This part closes the front of a rod cylinder, guides the rod and carries the front stop. Depths are measured back from the barrel's front face.
- Barrel: 36 mm recess to 2.1 deep, 31 mm bore to 9.5, M30 x 1 thread to 22.5.
- Rod: 16.97 mm, sliding through on the axis.
- Bought bush, 19 mm outside, pressed in from 4 to 19 deep.
- Wiper with a 23.1 mm foot, 2.2 thick, held from 1 to 3.2 deep; its lip needs a 20 mm opening.
- Rubber stop ring, 24.6 outside, 18.5 inside, 3 thick; the piston meets it 22 deep.
- Square nuts must pass into two slots under the barrel: entries 5.8 wide, 7 mm either side of centre, from 15 to 18.6 below the axis.
- Flush with the barrel, tightened from the front.
- Overrun load: about 5 kN, estimated.
- Yearly need: 4,000.

The rod must run true to the barrel, so pilot, thread and bush seat are turned from 6061 bar in one chucking. The pilot is 30.96 mm in the barrel's 31 mm bore.

The M30 x 1 thread is 10 mm long. With about 9 mm engaged, 5 kN shears it at less than 20 MPa, so an overrun doesn't push the cap out.

From the rear, the bore has a 2 mm recess that leaves 1 mm of the stop ring proud, then the bush seat. A 0.8 mm land of 17.6 mm bore parts the bush from the wiper's groove and clears the rod by 0.3 mm.

The 35.92 mm head would cover part of the slot entries. Two notches, 6.4 mm wide, let the nuts pass and also take the spanner. Both threads are therefore timed to the slots, so that the cap is flush when they line up, and it is locked there.

The model, in build123d:

```python
"""Front cap. Its thread carries the front stop; the notches in its head take the spanner, and then let the slot nuts pass.

z runs forward from the cap's rear end; the barrel's front face is z = 21, and the slots lie toward -y.
"""

from build123d import *

LEAD_IN = 0.5  # chamfer on bores, spigots and shaft ends
EDGE = 0.3  # chamfer on small pieces
PILOT_PLAY = 0.04
PROFILE = 40
SLOT_SPAN = 14
SLOT_ROOM = (5.8, 2.4)
ENTRY_H, ENTRY_R, NOTCH_PLAY = 5, 1.5, 0.3  # the nuts go in at the front, through notches in the cap's head
SEAT_D = 31
RELIEF_W = 2
STOP_SEAT_D = 25
STOP_RECESS = 2
CAP_HEAD_D, CAP_MOUTH_D = 36, 20
CAP_L = 21
CAP_HEAD_L = 2
CAP_MOUTH_L = 1
CAP_LAND_D = 17.6
CAP_THREAD_D = 30
CAP_THREAD_L = 10
CAP_RELIEF_D = 28.4
BUSH_OD = 19
BUSH_L = 15
WIPER_OD = 23
WIPER_FOOT = 2.2
SLOT_XS = (-SLOT_SPAN / 2, SLOT_SPAN / 2)


def half_section(points):
    """A closed (radius, z) outline, to be revolved about z."""
    with BuildSketch(Plane.XZ) as section:
        Polygon(*points, align=None)
    return section.sketch


def cap_notch(x):
    with BuildSketch() as notch:
        with Locations((x, (ENTRY_H - PROFILE) / 2)):
            RectangleRounded(SLOT_ROOM[0] + 2 * NOTCH_PLAY, ENTRY_H + 2 * NOTCH_PLAY, ENTRY_R + NOTCH_PLAY)
    return notch.sketch


def bored(points):
    """The room inside a bore's (radius, z) outline."""
    return half_section([(0, points[0][1]), *points, (0, points[-1][1])])


thread, relief, pilot, head = CAP_THREAD_D / 2, CAP_RELIEF_D / 2, (SEAT_D - PILOT_PLAY) / 2, (CAP_HEAD_D - 2 * PILOT_PLAY) / 2
neck, step, groove = CAP_THREAD_L + RELIEF_W, CAP_L - CAP_HEAD_L, CAP_L - CAP_MOUTH_L
with BuildPart() as cap:
    revolve(bored([(relief, 0), (thread, thread - relief), (thread, CAP_THREAD_L), (relief, CAP_THREAD_L), (relief, neck), (thread, neck),
                   (pilot, neck + LEAD_IN), (pilot, step), (head, step), (head, CAP_L - EDGE), (head - EDGE, CAP_L)]), Axis.Z)
    for x in SLOT_XS:
        extrude(Plane.XY.offset(CAP_L) * cap_notch(x), CAP_HEAD_L, dir=(0, 0, -1), mode=Mode.SUBTRACT)
    revolve(bored([(STOP_SEAT_D / 2 + EDGE, 0), (STOP_SEAT_D / 2, EDGE), (STOP_SEAT_D / 2, STOP_RECESS), (BUSH_OD / 2 + EDGE, STOP_RECESS), (BUSH_OD / 2, STOP_RECESS + 2 * LEAD_IN),
                   (BUSH_OD / 2, STOP_RECESS + BUSH_L), (CAP_LAND_D / 2, STOP_RECESS + BUSH_L), (CAP_LAND_D / 2, groove - WIPER_FOOT), (WIPER_OD / 2, groove - WIPER_FOOT),
                   (WIPER_OD / 2, groove), (CAP_MOUTH_D / 2, groove), (CAP_MOUTH_D / 2, CAP_L)]), Axis.Z, mode=Mode.SUBTRACT)

result = cap.part
```
